Stops an 18 kg battery module when it is pulled out, then lets go under a finger: 30 N at most.

Datum: lid's top face, at the stop position; y toward the module's rear.
- Lid: 0.8 mm steel with a window 21 mm wide, y −39 to 60. Threaded M3 collars, Ø3.8, reach 1 mm below it at y 68 and 80.
- Roof over the lid: underside at 1.9 mm, 1.2 mm thick, with a 24 mm wide slot. The slot's front end, at y 0, pushes the catch rearward.
- Going in, the catch must duck under this roof and a frame edge at 1.5 mm; going out, it must not snag on them before the stop, also when the lid bows up slightly.
- Below the lid: 10 mm free, y −45 to 90.

Stopping load: 1.5 kN along y. Flame-retardant, 0 to 40 °C, damp air possible. 16,000 a year.

The stop pushes rearward, so the catch works as a strut. A straight arm, 20 mm wide and 3 mm thick, runs 60 mm from the stop face to a step that butts on the window's rear edge. The step bears on 20 × 0.8 mm, at 94 MPa. The screws only hold the root up.

A plain arm in damp PA6-GF30 (about 5 GPa) buckles near 1.3 kN by 2.05π²EI/L², too little for 1.5 kN. Two ribs underneath, which run out 14 mm before the step, raise this to an estimated 1.9 kN, to be tested.

The stop face rises to 4.2 mm above the lid and leans back 7°. A 38 mm pad ahead of it takes the finger; I estimate 8 to 12 N to release. Going in, the arm's slope presses it down; going out, a 6 × 1.5 mm ramp leads the pad under roof and frame.

The root's 4 mm holes fit over the lid's collars. The shape leaves a straight-pull mould without slides.

The model, in OpenSCAD:

```openscad
// Catch.

$fn = 96;

DRAFT = 1;
HEADROOM = 9.5;
TRAY_T = 0.8;
CATCH_W = 20;
CATCH_T = 3;
CATCH_H = 4.2;
CATCH_LEAN = 7;
CATCH_PAD = 38;
CATCH_ARM = 60;
CATCH_ROOT = 28;
CATCH_PITCH = 12;
ROOT_T = 3.2;
CATCH_RIB_T = 2;
CATCH_RIB_H = 4;
CATCH_RIB_END = 48;
PAD_RAMP_L = 6;  // a lead-in takes the pad under the roof's seat and the frame
PAD_RAMP_H = 1.5;
CORNER_R = 3;
SIDES = [-1, 1];

CATCH_SCREWS = [for (s = SIDES) [0, CATCH_ARM + (CATCH_ROOT + s * CATCH_PITCH) / 2]];

PAD_TOP = 0.5;
ROOT_END = CATCH_ARM + CATCH_ROOT;
CATCH_TOP = [
    [-CATCH_PAD, PAD_TOP - PAD_RAMP_H],
    [PAD_RAMP_L - CATCH_PAD, PAD_TOP],
    [0, PAD_TOP],
    [(CATCH_H - PAD_TOP) * tan(CATCH_LEAN), CATCH_H],
    [CATCH_ARM, 0],
    [CATCH_ARM, -TRAY_T],
    [ROOT_END, -TRAY_T]
];
CATCH_UNDER = [
    [-CATCH_PAD, PAD_TOP - CATCH_T],
    [2.5, PAD_TOP - CATCH_T],
    [3.5, CATCH_H - CATCH_T - 0.2],
    [CATCH_ARM, -CATCH_T],
    [CATCH_ARM + 3, -TRAY_T - ROOT_T],
    [ROOT_END, -TRAY_T - ROOT_T]
];

// Extrudes a side profile, drawn as [y, z], across x.
module across(width) {
    rotate([90, 0, 90])
        linear_extrude(width, center = true)
            children();
}

module strut() {
    across(CATCH_W)
        polygon(concat(CATCH_UNDER, [for (i = [len(CATCH_TOP) - 1 : -1 : 0]) CATCH_TOP[i]]));
}

module rib() {
    across(CATCH_RIB_T)
        polygon([[2, -CATCH_RIB_H / 2], [CATCH_RIB_END, -CATCH_RIB_H / 2], [2, CATCH_RIB_H / 2]]);
}

module envelope() {
    height = 2 * HEADROOM;
    hull()
        for (x = SIDES * (CATCH_W / 2 - CORNER_R), y = [CORNER_R - CATCH_PAD, ROOT_END - CORNER_R])
            translate([x, y, -TRAY_T - ROOT_T])
                cylinder(h = height, r1 = CORNER_R, r2 = CORNER_R - height * tan(DRAFT));
}

module screws() {
    for (p = CATCH_SCREWS)
        translate(p)
            cylinder(h = 2 * HEADROOM, d = 4, center = true);
}

difference() {
    intersection() {
        union() {
            strut();
            for (s = SIDES)  // two ribs keep the strut from buckling
                translate([s * CATCH_W / 4, 0, 0])
                    rib();
        }
        envelope();
    }
    screws();  // they fit over the lid's collars
}
```
